- Four of these hang a battery tray under a drone's hatch.
- Datum: the tray's upper face. The post stands on it and ends at the hatch's underside.
- Batteries: 40 mm high on 2 mm pads, with a 1.5 mm strap over them. They may swell a little.
- Cable lugs reach 10.5 mm down from the hatch's underside, right over the straps.
- The batteries slide in past the posts; their sides lie 6 mm from the post's axis.
- Joined at each end by an M4 screw along the axis, reaching up to 8.6 mm in.
- A tether pulls the tray down with 2 kN, shared by the four.
- Twenty a year, for use outdoors.

Length comes from what lies between tray and hatch: 2 + 40 + 1.5 mm of pad, battery and strap, and 10.5 mm of cable lugs, 54 mm together. At 58 mm the post leaves 4 mm for a swollen battery.

The diameter is 8 mm. That keeps 2 mm between the post and a battery sliding past, and 2 mm of wall around an M4 thread. The tether's 500 N acts on π/4 × (8² − 4²) = 38 mm² there, or 13 MPa, so aluminium 6061-T6 is ample.

Each end has a 10 mm deep thread, enough for the longer screw, and the drilled hole goes on 2.1 mm for the tap. The post is turned from bar, with 0.5 mm chamfers at both ends.

CAD program (FreeCAD, mm):

```python
"""Tray post."""

import FreeCAD as App
import Part
from FreeCAD import Vector

PITCH = {3: 0.5, 4: 0.7, 5: 0.8, 6: 1, 8: 0.75, 10: 1, 12: 1.5, 14: 1.5, 18: 1.5}
UP = Vector(0, 0, 1)
DOWN = Vector(0, 0, -1)
POST_D = 8
POST_THREAD = 10
TRAY_POST = 58  # leaves a swollen pack and its strap room under the bus lugs
LEAD_IN = 0.5


def hole(part, d, at, way, depth):
    return part.cut(Part.makeCylinder(d / 2, depth, at, way))


def tapped(part, d, at, way, depth):
    """A blind thread, drilled three pitches deeper."""
    part = hole(part, d, at, way, depth)
    return hole(part, d - PITCH[d], at, way, depth + 3 * PITCH[d])


length = TRAY_POST

part = Part.makeCylinder(POST_D / 2, length)
part = part.makeChamfer(LEAD_IN, [e for e in part.Edges if isinstance(e.Curve, Part.Circle)])
part = tapped(part, 4, Vector(0, 0, 0), UP, POST_THREAD)
part = tapped(part, 4, Vector(0, 0, length), DOWN, POST_THREAD)

result = part
Part.show(result)
```
